- Closes the front wall of a boring mill's headstock, and gives a flat face for bolting on attachments.
- Datum: the spindle's axis, seen with x to the right and z up.
- Wall: x -217 to 218, z -204 to 442. A top cover with its gasket adds 12.5 mm above, and its front edge should be hidden.
- Two neighbours begin 6 mm behind the plate's front: on the left a guide bar, with its face at x -217.05 over the wall's whole height, and above an oil manifold, which lies on the top cover at z 454.5, from x 128 to 218.
- A 215 mm spindle nose turns in the middle, reaching 12 mm behind the plate's front.
- A seal cap, 310 mm across, is screwed on from the front by six M10 on a 262 mm circle, the first at 0°. They reach through into the wall.
- Oil from the cap must reach a 9 mm drain in the wall at (0, -140).
- To be closed: 62 mm bores at (104, 340) and (-16, 340), a 16 mm bore at (-16, 182).
- Attachments: four M16 threads on a 380 mm circle, at 45°.
- The front must stay flat, without heads. 20 a year.

Four M16 threads set the thickness: 20 mm gives them more than a diameter of thread. It also hides the heads of the M12 fixing screws, which sit in counterbores 13 mm deep and leave 7 mm to clamp.

The plate is 434.5 x 658.5 mm, the wall's outline plus the top cover's edge, less a gap beside two neighbours. The full outline would leave only 0.05 mm to the guide bar and nothing under the manifold, and a laser-cut edge can stand out by a few tenths. So the left edge stands back by 0.5 mm, and so does the top edge under the manifold, from x 126 to 218. Elsewhere the top edge keeps its full height, to hide the top cover's edge, which under the manifold lies 14 mm deep in the gap. It is solid over the three bores, so they need no caps of their own. Oil splashes behind them, so the plate is bedded on sealant.

The middle hole is 226 mm, which leaves 5.5 mm round the turning nose. From it a notch, 30 mm wide, runs down to 146 mm below the axis. It leads the seal cap's oil to the drain, and the cap, with its radius of 155, covers it.

S235 cut by laser gives outline, hole and notch in one go. Besides counterbores and threads, both faces are left to mill: rolled plate can be several millimetres out of flat in a metre, too much for attachments. So it is cut from 25 mm and milled to 20, and can be held by its attachment holes meanwhile. Six plain 11 mm holes let the cap's screws pass into the wall.

CAD program (OpenSCAD, mm):

```openscad
// Front plate. Closes the bores of the front wall, and takes attachments on four M16 holes.
// Drawn in the machine's coordinates: the spindle's axis lies at x = 22, z = 1408, and y runs from the plate's front toward the wall.

$fn = 96;
eps = 0.01;

GASKET_T = 0.5;
COLUMN_X = [-932, -195];
YWAY_FACE = -112;
HEAD_X = [YWAY_FACE, 240];
HEAD_Y = [1164, 2220];
HEAD_Z = [1204, 1850];
FRONT_PLATE_T = 20;
TOP_COVER_T = 12;
HEAD_FACE = HEAD_Y[0] - FRONT_PLATE_T;
HEAD_TOP = HEAD_Z[1] + GASKET_T + TOP_COVER_T;
MANIFOLD_X = [150, HEAD_X[1]];
EDGE_GAP = 0.5;  // to the guide bar and the oil manifold, as a laser-cut edge can stand out by a few tenths
SPINDLE = [22, 1408];  // x, z

CLEARANCE_10 = 11;
CLEARANCE_12 = 13.5;
COUNTERBORE_12 = 20;

FRONT_PLATE_SEAT = HEAD_Y[0] - 7;
FRONT_PLATE_SCREWS = [for (x = [-100, 159], z = [1228, 1835]) [x, z]];
NOSE_CAP_SCREWS = [for (k = [0:5]) at_angle(262 / 2, 60 * k, SPINDLE)];
ATTACHMENT_HOLES = [for (k = [0:3]) at_angle(190, 45 + 90 * k, SPINDLE)];
NOSE_DRAIN = [SPINDLE[0], SPINDLE[1] - 140];

function about(middle, width) = [middle - width / 2, middle + width / 2];

function at_angle(radius, angle, centre = [0, 0]) =
    centre + radius * [cos(angle), sin(angle)];

// A block with its edges along y rounded.
module block(x, y, z, radius) {
    translate([0, y[1], 0])
        rotate([90, 0, 0])
            linear_extrude(y[1] - y[0])
                offset(r = radius)
                    translate([x[0] + radius, z[0] + radius])
                        square([x[1] - x[0] - 2 * radius, z[1] - z[0] - 2 * radius]);
}

module round_y(d, axis, span) {
    translate([axis[0], span[0], axis[1]])
        rotate([-90, 0, 0])
            cylinder(d = d, h = span[1] - span[0]);
}

y = [HEAD_FACE, HEAD_Y[0]];
through = [y[0] - eps, y[1] + eps];

difference() {
    block([COLUMN_X[1] + EDGE_GAP, HEAD_X[1]], y, [HEAD_Z[0], HEAD_TOP], 8);

    // the top edge is lower under the oil manifold
    translate([MANIFOLD_X[0] - 2, through[0], HEAD_TOP - EDGE_GAP])
        cube([MANIFOLD_X[1] - MANIFOLD_X[0] + 3, through[1] - through[0], 1]);

    round_y(226, SPINDLE, through, $fn = 192);
    // the notch leads the seal cap's oil to the drain
    block(about(SPINDLE[0], 30), through, [NOSE_DRAIN[1] - 6, SPINDLE[1]], 10);

    for (at = ATTACHMENT_HOLES)
        round_y(16, at, through);

    for (at = FRONT_PLATE_SCREWS) {
        round_y(CLEARANCE_12, at, through);
        round_y(COUNTERBORE_12, at, [through[0], FRONT_PLATE_SEAT]);
    }

    for (at = NOSE_CAP_SCREWS)
        round_y(CLEARANCE_10, at, through);
}
```
